Three gearbox shafts in a mobile robot each carry a keyed hub: two drive wheels and one pinion. Something at the shaft's end has to keep the hub on, and one design should serve all three.

- The shaft is 16 mm in diameter, with an M5 thread 15 mm deep in its end.
- The hub's face stands 0.5 mm (wheel) or 1 mm (pinion) beyond the shaft's end.
- The hub's keyway reaches 10.3 mm from the axis.
- Free room in front of the hub: 34 mm in diameter and 15 mm deep. By the pinion, other parts turn just beyond it.
- A wheel scrubbing sideways pulls with 500 N.
- The hub must sit without axial play and come off with one hand tool.
- Quantity: 600 a year.

Because the hub stands proud of the shaft, a plain disc drawn in by the end thread clamps it without play. It is turned from free-cutting steel bar, which suits a small round part in this number, and zinc plated.

The disc is 30 mm across. That stays inside the 34 mm room and still bears on the hub outside the keyway, from 10.3 mm to 14.5 mm from the axis. It is 5 mm thick. An M5 countersink takes just under 3 mm of that and leaves about 2 mm of full steel under the head, with the head flush, so nothing stands out towards the turning parts.

An M5 × 16 screw reaches at least 16 - 5 - 1 = 10 mm into the shaft, twice its diameter, which is ample for 500 N. Both rims have 0.5 mm chamfers.

The part in FreeCAD (millimetres):

```python
"""Shaft cap."""

import FreeCAD as App
import Part
from FreeCAD import Vector

CLEAR = {3: 3.4, 4: 4.5, 5: 5.5, 6: 6.6, 8: 9}
SINK = 2.24  # ISO 10642: head over thread diameter
LEAD_IN = 0.5
CAP_D, CAP_T = 30, 5


def rims(part, diameter):
    return [e for e in part.Edges if isinstance(e.Curve, Part.Circle) and abs(2 * e.Curve.Radius - diameter) < 0.001]


size = 5

cap = Part.makeCylinder(CAP_D / 2, CAP_T)
cap = cap.makeChamfer(LEAD_IN, rims(cap, CAP_D))

# 90 degree countersink: the cone is as deep as its radius
sink_r = SINK * size / 2
hole = Part.makeCylinder(CLEAR[size] / 2, CAP_T)
sink = Part.makeCone(sink_r, 0, sink_r, Vector(0, 0, CAP_T), Vector(0, 0, -1))
cap = cap.cut(hole).cut(sink)

result = cap
Part.show(result)
```
